Inside each foot of a six-legged robot is a stiff core that joins a soft tread to the leg. The leg ends in a flat face 15 mm across with an M4 thread on its axis, 6 mm long, and a worn foot must unscrew by hand. Core and tread together may fill a round-tipped shape 15 mm across and 15.5 mm long from that face, of which the tread needs about 2 mm all round; the tread is silicone, which does not stick well to plastics. Up to 30 N acts on the tip from any side. Twelve a year.

The tread's 2 mm leaves a core 11 mm across and 13.5 mm long, with a half-round tip so that the tread is equally thick everywhere.

As silicone will not bond reliably, the core holds it by shape: a groove 0.7 mm deep runs round it 4 mm above the base, and the tread flows in. This is also the weakest section, and the side grooves described below cross it. A 30 N push across the tip, 11.5 mm further out, gives 345 N mm over 79 mm³, about 4 MPa.

The ring groove keeps the tread from pulling off, but not from turning: on a core that was round all the way up, fingers that unscrew a worn foot might only spin the tread and leave the core on the leg. So four grooves run along its side as well, 2 mm wide and 1 mm deep, from the base to the start of the round tip. They are deeper than the ring groove, so they hold the tread where they cross it too. Even if the whole side were cut to that depth, 30 N at the tip would give 465 N mm over 68 mm³ at the base, under 7 MPa.

A printed M4 thread would wear with each change of foot, so the core has a plain 4.1 mm hole, 8 mm deep, for a bought M4 stud that is glued in and stands out 6 mm. PA12 powder printing makes the ring groove without a split tool, and a dozen cores fit in a corner of any print run.

The part in build123d (millimetres):

```python
"""Foot core. Origin on the tarsus's end face, z toward the tip. The grooves key the silicone"""

from build123d import *

FOOT_D, FOOT_L, FOOT_SKIN = 15, 15.5, 2
STUD_D, STUD_L, STUD_OUT = 4, 14, 6  # the foot unscrews from the tarsus
KEY_W, KEY_DEPTH = 2, 1  # grooves along the side keep the tread from turning; they go deeper than the ring groove
BOTTOM = (Align.CENTER, Align.CENTER, Align.MIN)

r = FOOT_D / 2 - FOOT_SKIN
with BuildPart() as core:
    Cylinder(r, FOOT_L - FOOT_D / 2, align=BOTTOM)
    with Locations((0, 0, FOOT_L - FOOT_D / 2)):
        Sphere(r, arc_size1=0, align=BOTTOM)
    with Locations((0, 0, 4)):
        Torus(r + 0.4, 1.1, mode=Mode.SUBTRACT)
    with PolarLocations(r, 4):
        Box(2 * KEY_DEPTH, KEY_W, FOOT_L - FOOT_D / 2, align=BOTTOM, mode=Mode.SUBTRACT)
    Cylinder(STUD_D / 2 + 0.05, STUD_L - STUD_OUT, align=BOTTOM, mode=Mode.SUBTRACT)

result = core.part
```
